- Turns the piston's 9.8 mm stroke into the motion of four gripper jaws, outward and inward.
- Datum: z up from the pocket floor on which the head rests when closed, in mm.
- Jaws, at 90 degrees: T-grooves leaning 40 degrees inward from the axis, 4 deep and 16.2 wide across their round sides, behind a 5 mouth through 4 thick lips, flat from 3.3 to 5.4 off the middle. The closed groove's floor starts at radius 27, z 5.
- Pocket: 36 across, with 12 wide slots to radius 35 for whatever reaches the jaws; a fixed plate at z 21.
- Below: a 16 bore with a 0.8 lead-in, holding a lip seal.
- Piston: seats on the rod's end at z −24.5, with an O-ring round the rod; an M8 screw reaches 14 into it.
- Load at 7 bar: 2,180 N up, 2,040 N down, sometimes all on two opposite jaws.
- Greased, indoors; 1,200 a year.

Two jaws may take the whole 2,040 N pull. That is 1,020 N each along the axis, or 1,590 N square to the 40 degree slope. I carry it on T-ribs 11 mm wide, on 4.6 mm stems with 1 mm root radii. Closed, the flanges bear on about 31 mm², so the pressure is near 51 MPa, and hardened stainless 420 suits both this and the sliding.

Cut from 60 mm bar, the part would start at 0.77 kg and end at about 0.11 kg. It is investment cast instead, then turned, milled and hardened.

The head is 10.7 mm high, which leaves 0.5 mm under the plate after the full stroke. A conical hub joins the four arms, and their tips are cut off at radius 29.5.

Only the rod is ground, to 15.95 mm. The grinding relief at its root is 0.55 mm wide at its floor and 0.8 mm with its sloping end, and so stays within the bore's 0.8 mm lead-in. A 0.9 mm taper at the far end lets the O-ring slide on.

The model, in CadQuery:

```python
"""Wedge rod."""

from math import cos, radians, sin, tan
import cadquery as cq

JAW_ANGLES = (0, 90, 180, 270)
SLOPE = radians(40)  # of the wedge, from the axis
LEAD_IN = 0.5
EDGE_BREAK = 0.3
DRILL_POINT = 140
TAP_DRILL = {3: 2.5, 5: 4.2, 8: 6.8}
SEAL_RAMP = 0.9  # length of the 30 degree lead-ins that an O-ring passes
ROD_BORE_D, ROD_LEAD_IN = 16, 0.8
POCKET_Z = 41
GUIDE_Z = 46
RAMP_R = 27  # where the floor of a closed jaw's groove meets the guide
RIB_W, GROOVE_DEPTH = 11, 4
RIB_PLAY = 0.15  # both halves are milled to size and not ground; closed, the flanges bear on the lips
STEM_W, STEM_DEPTH, STEM_RADIUS = 4.6, 9, 1
WEDGE_H = 10.7  # at full stroke the head stays 0.5 under the cover plate
WEDGE_R = 29.5  # blunts the ribs' tips, so that they find the jaws' grooves in assembly
HUB_D, HUB_TOP_D, ARM_FILLET = 34, 20, 1
ROD_D, ROD_L = ROD_BORE_D - 0.05, 24.5
ROD_RELIEF_D, ROD_RELIEF_W, ROD_ROOT_RADIUS = 15.7, 0.55, 0.4  # grinding relief, which ends within the lead-in of the rod's bore
ROD_THREAD, ROD_THREAD_DEPTH, ROD_DRILL_DEPTH = 8, 18, 22


def turned(points):
    """Revolves an outline of (radius, height) about Z."""
    return cq.Workplane("XZ").polyline(points).close().revolve(360, (0, 0, 0), (0, 1, 0))


def tapped_hole(thread, thread_depth, drill_d, drill_depth):
    """A countersunk blind thread, down from its mouth at the origin."""
    r, core = thread / 2, drill_d / 2
    return turned([(0, 0), (r + EDGE_BREAK, 0), (r, -EDGE_BREAK), (r, -thread_depth), (core, -thread_depth), (core, -drill_depth),
                   (0, -drill_depth - core / tan(radians(DRILL_POINT / 2)))])


def across_slope(x, z):
    """Plane square to the wedge's slope, through (x, 0, z) on the groove's floor; its y points inward."""
    return cq.Plane(origin=(x, 0, z), xDir=(0, 1, 0), normal=(-sin(SLOPE), 0, cos(SLOPE)))


def rib_radius(z, depth):
    """Radius on the wedge, at height z, of the plane that lies so deep under the groove's floor."""
    return RAMP_R - (z - GUIDE_Z + POCKET_Z) * tan(SLOPE) - depth / cos(SLOPE)


def rib_outline(stock=0):
    """Side view of an arm's edge, up its tip and along the back of its rib."""
    tip, back = WEDGE_R + stock, RIB_PLAY - stock
    return [(tip, -stock), (tip, (rib_radius(0, back) - tip) / tan(SLOPE)), (rib_radius(WEDGE_H, back), WEDGE_H)]


def wedge_arm():
    """One arm of the wedge, toward +X: a plate whose sloping edge is a T-rib."""
    arm = (
        cq.Workplane("XZ")
        .polyline([(0, 0), *rib_outline(), (0, WEDGE_H)])
        .close()
        .extrude(RIB_W / 2, both=True)
        .faces(">X").edges("<Z").chamfer(LEAD_IN)
    )
    plane = across_slope(RAMP_R, GUIDE_Z - POCKET_Z)
    flank = (
        cq.Workplane(plane)
        .workplane(offset=-2 * WEDGE_H)
        .moveTo((STEM_W + RIB_W) / 2, (GROOVE_DEPTH + STEM_DEPTH) / 2)
        .rect(RIB_W, STEM_DEPTH - GROOVE_DEPTH)
        .extrude(4 * WEDGE_H)
        .edges(cq.selectors.ParallelDirSelector(plane.zDir))
        .fillet(STEM_RADIUS)
    )
    return arm.cut(flank).cut(flank.mirror("XZ"))


rod, relief = ROD_D / 2, ROD_RELIEF_D / 2

# Rod and conical hub
wedge = turned([(0, -ROD_L), (rod - LEAD_IN, -ROD_L), (rod, SEAL_RAMP - ROD_L), (rod, -ROD_LEAD_IN), (relief, -ROD_RELIEF_W), (relief, 0),
                (HUB_D / 2, 0), (HUB_TOP_D / 2, WEDGE_H), (0, WEDGE_H)])
wedge = (
    wedge.edges("%CIRCLE")
    .edges(">>Z[-2]")
    .edges(cq.selectors.RadiusNthSelector(0))
    .fillet(ROD_ROOT_RADIUS)
)

arm = wedge_arm()
for angle in JAW_ANGLES:
    wedge = wedge.union(arm.rotate((0, 0, 0), (0, 0, 1), angle))
wedge = wedge.edges("%HYPERBOLA").fillet(ARM_FILLET)

thread = tapped_hole(ROD_THREAD, ROD_THREAD_DEPTH, TAP_DRILL[ROD_THREAD], ROD_DRILL_DEPTH)
wedge = wedge.cut(thread.rotate((0, 0, 0), (1, 0, 0), 180).translate((0, 0, -ROD_L)))

result = wedge
```
